The upper half of a stamping die hangs from a press ram by this plate, one to a die and 20 a year. From its centre (x across the feed, y along it), the ram's four M12 bolts arrive at (±60, ±70) and reach up to 22 mm below the ram face; the shoe underneath has 5 mm deep recesses there. The shoe is 255 x 340 mm and takes four M8 x 25 screws at (±20, ±150). The plate must cover 22 mm spring plugs at (±47, ±44) and (±36, ±108), yet leave screw heads up to 16 mm across reachable at (±66, ±120), (±44, ±136) and (±66, 0), and keep off 25 mm posts at x = ±100. It presses down with 125 kN and carries 50 kg, accelerated at 22 m/s².

Pressing is easy: 125 kN over a plate of this size is a few MPa, so S235 is enough, milled and ground flat on both faces.

At 165 x 330 mm the plate covers all eight spring plugs and ends 5 mm short of the posts. It is 20 mm thick. The M12 threads run right through, so the ram bolts get the full 20 mm, and a 22 mm bolt ends in the shoe's recess.

Hanging, the load is 50 x (9.8 + 22) = 1.6 kN, or 0.4 kN on each M8 screw, which is light. Their heads sink into 9 mm counterbores, so nothing stands above the ram face. Each screw passes 11 mm of plate and has 14 mm left for the shoe.

Ten plain 17 mm holes open the way to the screw heads below, so the tooling can be taken down with this plate in place.

The part in FreeCAD (millimetres):

```python
"""Mounting plate."""

import FreeCAD as App
import Part
from FreeCAD import Vector

SHOE_EDGE = 1
MOUNT_W, MOUNT_L, MOUNT_T = 165, 330, 20


def mirrored(x, y):
    return [(sx * x, sy * y) for sx in (-1, 1) for sy in (-1, 1)]


BOLTS = mirrored(66, 120)
BOLT_ROOM_D = 17
SCREW = {5: (5.5, 8.5, 10, 4), 8: (9, 13, 14, 6)}
BIG = 8
MOUNT_SINK = 9
HOLDER_SCREWS = [*mirrored(44, 136), (-66, 0), (66, 0)]
MOUNT_SCREWS = mirrored(20, 150)
RAM_HOLES = mirrored(60, 70)
RAM_M = 12


def slab(width, length, thick, edge):
    box = Part.makeBox(width, length, thick, Vector(-width / 2, -length / 2, 0))
    upright = [e for e in box.Edges if e.BoundBox.ZLength > thick / 2]
    body = box.makeFillet(2 * edge, upright)
    rims = [e for e in body.Edges if e.BoundBox.ZLength < thick / 2]
    return body.makeChamfer(edge, rims)


def holes(places, d, depth, z=0):
    return [Part.makeCylinder(d / 2, depth, Vector(x, y, z)) for x, y in places]


def screw_holes(places, m, thick, sink, z=0):
    return holes(places, SCREW[m][0], thick) + holes(places, SCREW[m][2], sink, z)


plate = slab(MOUNT_W, MOUNT_L, MOUNT_T, SHOE_EDGE)
cutters = holes(RAM_HOLES, RAM_M, MOUNT_T)
cutters += holes(BOLTS + HOLDER_SCREWS, BOLT_ROOM_D, MOUNT_T)  # stripper and punch plate come off with this plate in place
cutters += screw_holes(MOUNT_SCREWS, BIG, MOUNT_T, MOUNT_SINK, MOUNT_T - MOUNT_SINK)

result = plate.cut(cutters).removeSplitter()
Part.show(result)
```
